Two battery packs, 4 kg together, lie on top of a spray drone's plastic tank under a strap 40 mm wide and 2.5 mm thick, and one of these holds the strap on each side. It stands on the tank's flat top over two M3 inserts, 6 mm deep and 53 mm apart, whose spacing can be off by 1.2 mm either way because the tank shrinks unevenly. The strap is pulled tight by hand to about 100 N, fertiliser spray settles on everything, and 800 anchors are used a year.

The strap needs a bar to loop round, held clear of the tank. Two posts 10 mm across and 7 mm high carry a bar 3.5 mm thick, which leaves 3.5 mm under it for the 2.5 mm strap and 43 mm between the posts for its width.

The bar is 5 mm wide. Taken as simply supported, 100 N spread over 43 mm bends it by 540 N mm; its section modulus with rounded edges is 9.1 mm³, so the stress is 59 MPa. Milled 6061-T6 has ample margin, and anodising keeps the fertiliser off.

The bar's four long edges are rounded to 1 mm over the whole 43 mm between the posts, so that the strap bends round no sharp edge even when it slides against a post. There its side can rub on the 0.4 mm shoulders where the rounding ends, so the anchors are tumbled before anodising to blunt them. Sharp edges would chafe the tight strap in flight until it parts and drops the packs; they would lower the stress only to 53 MPa, with a section modulus of 10.2 mm³.

Each post has a slot 3.4 x 4.6 mm along the anchor in place of a round hole. With M3 screws the two slots together take up 1.6 mm either way, more than the 1.2 mm of the inserts. An M3 x 12 screw passes the 7 mm post and enters its insert by 5 mm. Radii of 3.5 mm blend the bar into the posts.

The part in FreeCAD (millimetres):

```python
"""Strap anchor."""

import math

import FreeCAD as App
import Part
from FreeCAD import Vector

CLEAR = {2.5: 2.9, 3: 3.4, 5: 5.5}
ANCHOR_PITCH = 53
ANCHOR_POST = 10
ANCHOR_H = 7
ANCHOR_BAR = (5, 3.5)
BAR_EDGE = 1  # radius of the bar's long edges, which would chafe the strap if sharp
STRAP_ROOM = ANCHOR_PITCH - ANCHOR_POST  # between the posts
ANCHOR_SLOT = 4.6  # under each screw's head; the two slots take up 1.6 either way in the pitch of the tank's inserts


def anchor_outline(z):
    blend = 3.5
    x = ANCHOR_BAR[0] / 2
    r = ANCHOR_POST / 2
    end = ANCHOR_PITCH / 2
    # centre of the blend, which touches the bar's side and the post
    cx = x + blend
    cy = end - math.sqrt((r + blend) ** 2 - cx**2)
    angle = math.atan2(end - cy, -cx)  # from the blend's centre to the post's
    middle = (angle + math.pi) / 2
    side = (x, cy)
    mid = (cx + blend * math.cos(middle), cy + blend * math.sin(middle))
    post = (cx + blend * math.cos(angle), cy + blend * math.sin(angle))

    def point(p, sx, sy):
        return Vector(sx * p[0], sy * p[1], z)

    edges = []
    for s in (1, -1):  # up the right side and over one post, then down the left and round the other
        edges += [
            Part.LineSegment(point(side, s, -s), point(side, s, s)).toShape(),
            Part.Arc(point(side, s, s), point(mid, s, s), point(post, s, s)).toShape(),
            Part.Arc(point(post, s, s), Vector(0, s * (end + r), z), point(post, -s, s)).toShape(),
            Part.Arc(point(post, -s, s), point(mid, -s, s), point(side, -s, s)).toShape(),
        ]
    return Part.Face(Part.Wire(edges))


def slot(y):
    r = CLEAR[3] / 2
    h = ANCHOR_SLOT / 2 - r
    a, b = Vector(r, y - h, 0), Vector(r, y + h, 0)
    c, d = Vector(-r, y + h, 0), Vector(-r, y - h, 0)
    wire = Part.Wire([
        Part.LineSegment(a, b).toShape(),
        Part.Arc(b, Vector(0, y + h + r, 0), c).toShape(),
        Part.LineSegment(c, d).toShape(),
        Part.Arc(d, Vector(0, y - h - r, 0), a).toShape(),
    ])
    return Part.Face(wire).extrude(Vector(0, 0, ANCHOR_H))


posts = [(0, y) for y in (ANCHOR_PITCH / 2, -ANCHOR_PITCH / 2)]
blank = anchor_outline(ANCHOR_H).extrude(Vector(0, 0, -ANCHOR_BAR[1]))
room = Part.makeBox(ANCHOR_POST, STRAP_ROOM, ANCHOR_H, Vector(-ANCHOR_POST / 2, -STRAP_ROOM / 2, 0))

# the bar, as far as the strap can slide
bar = blank.common(room)
# the long edges, whose fillets run on along the blends
bar = bar.makeFillet(BAR_EDGE, [e for e in bar.Edges if abs(e.CenterOfMass.y) < 0.01])

# its ends, which blend into the posts
ends = blank.cut(room)

cylinders = [Part.makeCylinder(ANCHOR_POST / 2, ANCHOR_H, Vector(x, y, 0)) for x, y in posts]
anchor = bar.multiFuse(ends.Solids + cylinders).removeSplitter()
for x, y in posts:
    anchor = anchor.cut(slot(y))

result = anchor.removeSplitter()
Part.show(result)
```
